A probe slide inside a laser marker's column carries a small motor. Its two 0.8 mm wires hang in a U between the slide and the moving lift, which travel up to 72 past each other. This part holds the slide's end of the U. Measure from the probe's pivot, x right, y back, z up.

It mounts on the slide's rear face at y 14, which is flat from x -2.2 to 11 and z -9 to 7. A 3 mm rod is screwed down into the slide at x 7.5, y 10.5. A small clip with an M2 screw at x 21.5, z 31 holds the wires at x 25.5, just behind this part. The U's other end hangs at x 1.4.

Keep behind y 13.5, left of x 38 and below z 40, clear of the lift drive. Keep clear also of the lift's wall that holds the U's other end: at full travel it comes down to z 10, left of x 0.5, and its wire clip stands out to x 2.6. The slide rests on the work with only 0.8 N, so weight counts. Quantity 2,000 a year.

The load is two thin wires, so a flat strip cut by laser from 5052-H32 sheet is enough. It is 2 thick and 7 wide, and weighs about 50 x 7 x 2 mm³ x 0.0027 = 2 g, little beside the slide's 0.8 N.

The strip starts upright on the slide's rear face, slants up to the right to the clip's screw, and ends with a short level piece under the wires. That holds the two sides of the U 24 apart, so the wires can bend at a radius of up to 12. All ends are round.

Two M2 screws, 8 apart, keep it from turning. They sit at x 2, which leaves 3 mm between their threads and the rod. Their heads are countersunk, because the wires move past just behind. The clip's own M2 screw is tapped straight into the strip, where 2 mm gives it five threads.

The model, in build123d:

```python
"""Clip arm. Carries the moving end of the probe motor's wires over to the right, inside the column."""

from typing import NamedTuple
from build123d import *

FOOT_H = 3
PROBE_X = -16.5
GUIDE_Y = -15
STROKE = 120
ANCHOR_Z = 72
LEAD_IN = 0.5
MOTOR_L = 51
NUT_BLOCK_H = 8
INNER_IN = (-16, 19.5)
INNER_Z = ANCHOR_Z + FOOT_H + MOTOR_L + NUT_BLOCK_H + STROKE
PIVOT_Y, PIVOT_Z = -23.5, 82
BRIDGE_Y = (7, 14)
SPINDLE_D = 6
CELL_THREAD = 16
LENS_THREAD = 52
RING_THREAD = 60
CLIP_T = 0.3
CLIP_REACH = 4
LEG_CLIP = (4.5, -87)
ARM_CLIP = (21.5, 31)
CLIP_ARM_T, CLIP_ARM_W, CLIP_ARM_HOLES = 2, 7, [(2, -5), (2, 3)]
PITCH = {2: 0.4, 2.5: 0.45, 3: 0.5, 4: 0.7, 5: 0.8, SPINDLE_D: 0.75, CELL_THREAD: 0.5, LENS_THREAD: 1, RING_THREAD: 0.75}
CLEARANCE = {2: 2.2, 2.5: 2.9, 3: 3.4, 4: 4.5, 5: 5.5}
COUNTERBORE = {2.5: 5, 3: 6, 4: 7.5, 5: 9.5}
SUNK_HEAD = 2.24  # x d
SUNK = "ISO10642"
PAN = "ISO7045"
RIGHT = (1, 0, 0)
REAR = (0, 1, 0)
ABOVE = (Align.CENTER, Align.CENTER, Align.MIN)
BELOW = (Align.CENTER, Align.CENTER, Align.MAX)


def facing(point, way, x_way=None):
    """A place whose z axis points the given way."""
    return Plane(point, x_dir=x_way or (REAR if way[0] else RIGHT), z_dir=way).location


INNER = Pos(0, GUIDE_Y, INNER_Z)
PIVOT = Pos(PROBE_X, PIVOT_Y, PIVOT_Z)
CLIPS = [INNER * facing((INNER_IN[0], *LEG_CLIP), RIGHT), PIVOT * facing((ARM_CLIP[0], BRIDGE_Y[1] + CLIP_ARM_T, ARM_CLIP[1]), REAR)]


class Screws(NamedTuple):
    standard: str
    d: float
    length: float
    seats: list
    spare: float = 2  # in a blind hole, the pitches that the tap runs past the tip, and the drill past the tap


def seats(place, way, points):
    """Screw seats at points of a place, with the heads looking one way."""
    return [place * facing(point, way) for point in points]


CLIP_ARM_SCREWS = Screws(SUNK, 2, 6, seats(PIVOT, REAR, [(x, BRIDGE_Y[1] + CLIP_ARM_T, z) for x, z in CLIP_ARM_HOLES]))
CLIP_SCREWS = Screws(PAN, 2, 3, [clip * Pos(0, 0, CLIP_T) for clip in CLIPS])


def within(place, spots):
    """Places of the product, as the piece that stands at place sees them."""
    return Locations(*[place.inverse() * spot for spot in spots])


def round_bar(d, z0, z1, mode=Mode.ADD):
    """A cylinder on the z axis."""
    with Locations((0, 0, z0)):
        Cylinder(d / 2, z1 - z0, align=ABOVE, mode=mode)


def bore(d, z0, z1):
    round_bar(d, z0, z1, Mode.SUBTRACT)


def lead_in(d, z, size=LEAD_IN):
    """A chamfer at the upper mouth of a bore."""
    with Locations((0, 0, z)):
        Cone(d / 2, d / 2 + size, size, align=BELOW, mode=Mode.SUBTRACT)


def clearance_holes(screws, place, depth, counterbore=0):
    """Holes that the screws pass, with their countersinks or counterbores."""
    with within(place, screws.seats):
        bore(CLEARANCE[screws.d], -depth, 0)
        if screws.standard == SUNK:
            lead_in(screws.d, 0, (SUNK_HEAD - 1) * screws.d / 2)
        if counterbore:
            bore(COUNTERBORE[screws.d], 0, counterbore)


def thread_depth(screws):
    """From the seat to the end of a blind thread."""
    return screws.length + screws.spare * PITCH[screws.d]


def tapped_holes(screws, place, through=0):
    """Threads for the screws: blind, with the tap drill's extra depth, or through to that depth under the seat."""
    pitch = PITCH[screws.d]
    with within(place, screws.seats):
        bore(screws.d, -(through or thread_depth(screws)), 0)
        if not through:
            bore(screws.d - pitch, -thread_depth(screws) - screws.spare * pitch, 0)


with BuildPart() as arm:
    with BuildSketch(Plane.XZ.offset(-BRIDGE_Y[1])):
        path = [*CLIP_ARM_HOLES, ARM_CLIP, (ARM_CLIP[0] + CLIP_REACH, ARM_CLIP[1])]
        for start, finish in zip(path, path[1:]):
            SlotCenterPoint((Vector(start) + Vector(finish)) / 2, finish, CLIP_ARM_W)
    extrude(amount=-CLIP_ARM_T)
    clearance_holes(CLIP_ARM_SCREWS, PIVOT, CLIP_ARM_T)
    tapped_holes(CLIP_SCREWS, PIVOT, through=CLIP_T + CLIP_ARM_T)

result = arm.part
```
